We need the piece that closes the top of a valve's stuffing box and also stops the lever; 2,000 a year. Heights are from the ball's centre.

Three disc springs, 34 mm across, push up on it at 62.5 with 1,500 N. It sits in a 36.5 mm well. Front and rear, at ±30, the body has ears with their tops at 65, 14 mm sockets with floors at 64, and M8 threads, in a channel 18 mm wide. Screw heads are 13 mm across and 1.5 mm high. Nothing may rise above 75, where an actuator may sit.

It holds the upper stem bush: 24.08 mm barrel, 4.9 mm long, 27 mm flange with its back at 69.

Above it, at 70 to 75, turns a stop plate: 30 mm hub and two opposite wings reaching 38.5 mm diameter, with flanks 7.5 mm off the centre lines. It must stop after exactly 90°, with up to 44 N m. The screws should not take that torque in shear.

Ring, lugs, feet and stop blocks at different heights make this an investment casting, in 304 because it lies outside the vacuum. Feet, spring face and bore are milled in one set-up, so they agree.

The 35.5 mm ring presses on the springs and has a 24 mm bore for the bush. Two lugs, 15 mm wide, reach out to the screws.

Each lug stands on a 13.9 mm foot in its socket, 1 mm clear of the ear, so the gland seats only there. The screws clamp it hard, and the keyed feet back up friction against the stop torque.

Blocks on the lugs start 16 mm from the axis, 1 mm outside the plate's hub. Their 15 mm width matches the wing flanks and gives 90°. They rise to 74.5; the lug tops outside them are at 72.5, so the screw heads end at 74.

At 44 N m each block takes 1.4 kN, about 100 MPa, if both share.

The part in build123d (millimetres):

```python
"""Gland. Screwed down hard on two feet, which pass the stop torque to their sockets in the body.
Drawn with its spring face at z = 0, which is 62.5 above the ball's centre."""

from build123d import *

PLAY = 0.1
PAD_W = 69
SCREW_Y = 30
SCREWS = [-SCREW_Y, SCREW_Y]
FOOT_D, FOOT_Z = 14, 64  # sockets in the ears that centre and key the gland
BOX_FLOOR = 48
SPOT_D = 28
BUSH_D = 24
THRUST_T = 1
PACKING_T, PACKINGS, GLAND_RING_T = 2, 3, 4
DISC_FITTED = 1.5
DISCS = 3
GLAND_RING_Z = BOX_FLOOR + PACKINGS * PACKING_T
DISC_Z = GLAND_RING_Z + GLAND_RING_T
GLAND_Z = DISC_Z + DISCS * DISC_FITTED
GLAND_D, GLAND_T = 35.5, 7
LUG_W, LUG_FROM, LUG_TOP, LUG_INSIDE_D, LUG_HOLE, LUG_FILLET = 15, 3.5, 10, 32, 8.5, 0.8
BLOCK_TO, BLOCK_TOP = 22, 12  # stop blocks, inboard of the screw heads
STOP_Z = 70
GLAND_FOOT, GLAND_SPOT = FOOT_Z - GLAND_Z, STOP_Z - THRUST_T - GLAND_Z
UP = (Align.CENTER, Align.CENTER, Align.MIN)


def half_section(points):
    """The outline of a round piece, from (diameter, place) pairs."""
    return [(d / 2, z) for d, z in points]


def gland_form():
    """A ring on the disc springs. Its two raised lugs take the screws, and blocks on them stop the stop plate."""
    with BuildPart() as gland:
        with BuildSketch(Plane.XZ):
            Polygon(*half_section([(0, 0), (GLAND_D, 0), (GLAND_D, LUG_FROM), (2 * PAD_W, LUG_FROM), (2 * PAD_W, BLOCK_TOP),
                                   (LUG_INSIDE_D, BLOCK_TOP), (LUG_INSIDE_D, GLAND_T), (0, GLAND_T)]), align=None)
            for corner in half_section([(GLAND_D, LUG_FROM), (LUG_INSIDE_D, GLAND_T)]):
                fillet(vertices().sort_by_distance(corner)[0], LUG_FILLET)
        revolve(axis=Axis.Z)
        with BuildSketch():
            SlotCenterToCenter(2 * SCREW_Y, LUG_W, rotation=90)
        extrude(amount=BLOCK_TOP, mode=Mode.INTERSECT)
        Cylinder(GLAND_D / 2, GLAND_T, align=UP)
    return gland.part


with BuildPart() as gland:
    add(gland_form())
    with Locations(*[(0, y, GLAND_FOOT) for y in SCREWS]):
        Cylinder((FOOT_D - PLAY) / 2, LUG_FROM - GLAND_FOOT, align=UP)
    with Locations(*[(0, y, LUG_TOP) for y in SCREWS]):
        Box(2 * LUG_W, 2 * (SCREW_Y - BLOCK_TO), BLOCK_TOP, align=UP, mode=Mode.SUBTRACT)
        Hole(LUG_HOLE / 2)
    with Locations((0, 0, GLAND_T)):
        CounterBoreHole(BUSH_D / 2, SPOT_D / 2, GLAND_T - GLAND_SPOT)

result = gland.part
```
